A battery vehicle is charged through an opening in its sloping steel hood, and this piece closes the opening from below and holds the mains inlet out of the rain. From the opening's centre, the hole is 150 mm down the slope by 115 mm, with 18 mm corners, in a panel falling 19.5 degrees; a rubber edge trim reaches 6 mm beyond the hole and 2 mm under the panel, and there is room for 80 mm to either side, 100 mm up and down the slope, and 80 mm below. The inlet has a 36 mm body 34 mm deep, a 48 x 68 mm flange, two screw holes 54 mm apart and a spring flap 21 mm high, splashproof (IP54) when shut. Water must leave through a hose and never drip inside; yearly need 40.

The inlet has to sit below the hood's surface, in a tub that drains. The tub is open above, so rain still falls on the inlet, and the flap keeps it off the contacts only while shut. The vehicle must therefore be charged under a roof, and I ask the hood's designer for a label that says so: 100 x 40 mm, on top of the panel, 20 mm up the slope from the opening. I make the tub 36 mm deep, so the closed flap stays 15 mm under the panel, and the inlet's body ends about 70 mm down, within the room.

Inside, the tub is 7 mm larger than the opening all round, which clears the rubber trim by 1 mm. A flange reaches 10 mm further and is glued to the panel's underside, so no screw pierces the hood.

The floor has a 37 mm hole for the inlet and two 11 mm bosses beneath for its tapping screws. Their holes are blind, so water cannot follow the threads. Rain also runs down the floor against the inlet's flange, and 0.5 mm stays open round the body beneath it, so a flange laid dry would let water drip inside. I have it bedded in an unbroken ring of neutral-cure silicone before it is screwed down; between the hole and the flange's edge the ring has 5.5 mm to lie on at the narrowest. A 9 mm spout with a 5.5 mm bore stands near the low end and takes the hose. Up to about 4 mm of water can stay beyond it, well below the inlet.

Sintered PA12 gives tub, bosses and spout in one piece without a mould, with walls of 2.5 mm in the tub and 1.75 mm in the spout.

The part in OpenSCAD (millimetres):

```openscad
// Charging well. Closes the hood's opening and carries the mains inlet; rain leaves by the spout at its low end.

$fn = 96;

SIDES = [-1, 1];  // right, left
WINDOW_L = 150;
WINDOW_W = 115;
WELL_DEEP = 36;
WELL_T = 2.5;
WELL_DRAIN = [68, 13];
INLET_SCREW = 27;

floor_z = -WELL_DEEP - WELL_T;
screws = [for (s = SIDES) [0, s * INLET_SCREW]];
eps = 0.01;

module window_outline(grow) {
    offset(r = 18 + grow)
        square([WINDOW_L - 2 * 18, WINDOW_W - 2 * 18], center = true);
}

module slab(grow, start, end) {
    translate([0, 0, start])
        linear_extrude(height = end - start)
            window_outline(grow);
}

module rounds(centres, d, start, end) {
    for (c = centres)
        translate([c[0], c[1], start])
            cylinder(d = d, h = end - start);
}

difference() {
    union() {
        slab(17, -WELL_T, 0);
        slab(7 + WELL_T, floor_z, 0);
        rounds(screws, 11, floor_z - 12, floor_z + WELL_T / 2);
        rounds([WELL_DRAIN], 9, floor_z - 14, floor_z + WELL_T / 2);
    }
    slab(7, -WELL_DEEP, eps);
    rounds([[0, 0]], 37, floor_z - 1, 1);  // the inlet's flange is bedded in silicone round this hole
    rounds([WELL_DRAIN], 5.5, floor_z - 15, 1);
    rounds(screws, 3.4, floor_z - 9.5, 1);
}
```
